The turning part of a motor's encoder is a hub that joins a glass code disc to the shaft. Lengths count rearwards from the shaft's last shoulder.

- Shaft stub: 9.99 mm across, 12 mm long, tapped M5 in its end; one M5 × 12 bolt with an 8.5 mm head clamps the hub.
- Two bearings, 15 mm bore, at 2.3 to 7.3 and 8.3 to 13.3 mm, pressed on from the front. Their inner rings are 17.9 mm outside, and nothing on the hub may touch the outer rings.
- Code disc: glass, 14 mm bore, front face at 15.8 mm, 1 mm thick, glued on; it must run true, with its tracks round a radius of 18 mm.
- A board with a 14 mm hole starts at 18.8 mm.
- Up to 5,000 rpm, about 116 °C.
- 3,000 a year.

Running true decides the making: bore, journal, flange and the disc's seat are turned in one chucking, in free-cutting 303 stainless; a grooving tool cuts the seat behind the flange before the hub is parted off.

The journal is 15.005 mm, tight in the bearings' inner rings. It ends in a 17.5 mm step that backs the inner ring and stays inside its edge. Next comes a 24 mm flange, 1.5 thick, as a broad seat for gluing the glass; at 12 mm radius it keeps well clear of the tracks. The disc's pilot is 13.96 mm. Its 0.04 mm of play lets the disc sit 0.02 mm off centre, which at the tracks is 0.02 / 18 rad, or 0.06° of error. So the pilot only places the glass: before the glue sets, the hub is turned in its bearings under a microscope and the disc is shifted until its tracks run true.

The 10 mm bore is 13 deep on a 12 mm stub, so the bolt pulls the hub against the shaft's shoulder and not on the stub's end. Beyond it a 5.5 mm hole takes the bolt; 18 − 12 = 6 mm of its length lies in the hub, so the other 6 mm enters the stub. The hub ends at 18 mm, short of the board, and the bolt's head passes through the board's hole.

The part in CadQuery (millimetres):

```python
"""Encoder hub. z = 0 is the end on the shaft's last shoulder, and z runs rearwards; only the sizes named ..._Z count from the motor's flange face."""

import cadquery as cq

SLIP = 0.04
SEAT = 0.01  # oversize of the shaft's k5 bearing journals; this hub's smaller one takes half
CLEAR = {2.5: 2.7, 3: 3.4, 4: 4.5, 5: 5.5, 6: 6.6}
POST_Z = 283
STUB_D = 10
STUB_Z = 282
FLEX_T = 0.3
ENCODER_LIP = 1
ENCODER_BEARING = (15, 24, 5)  # 6802
ENCODER_SPACER_T = 1
ENCODER_Z = POST_Z + FLEX_T
ENCODER_FLOOR = ENCODER_LIP + 2 * ENCODER_BEARING[2] + ENCODER_SPACER_T
SLEEVE_L, SLEEVE_BORE_L, SLEEVE_SHOULDER, SLEEVE_FLANGE = 18, 13, (17.5, 1), (24, 1.5)  # the hollow hub; steps as (diameter, height)
CODE_ID = 14
CODE_Z = ENCODER_Z + ENCODER_FLOOR + SLEEVE_SHOULDER[1] + SLEEVE_FLANGE[1]


def section(points):
    """Half of a round piece, from (radius, z) points, to revolve about z."""
    return cq.Workplane("XZ").polyline(points).close()


def sleeve_profile():
    """The encoder hub's outside, from the end that meets the shaft's shoulder."""
    journal, seat = (ENCODER_BEARING[0] + SEAT / 2) / 2, (CODE_ID - SLIP) / 2
    shoulder = ENCODER_Z + ENCODER_FLOOR - STUB_Z
    flange, disc = shoulder + SLEEVE_SHOULDER[1], CODE_Z - STUB_Z
    return [(journal - 0.3, 0), (journal, 0.3), (journal, shoulder), (SLEEVE_SHOULDER[0] / 2, shoulder), (SLEEVE_SHOULDER[0] / 2, flange), (SLEEVE_FLANGE[0] / 2, flange),
            (SLEEVE_FLANGE[0] / 2, disc), (seat, disc), (seat, SLEEVE_L - 0.3), (seat - 0.3, SLEEVE_L)]


hub = section([*sleeve_profile(), (CLEAR[5] / 2, SLEEVE_L), (CLEAR[5] / 2, SLEEVE_BORE_L), (STUB_D / 2, SLEEVE_BORE_L), (STUB_D / 2, 0.4), (STUB_D / 2 + 0.4, 0)]).revolve(360, (0, 0, 0), (0, 1, 0))

result = hub
```
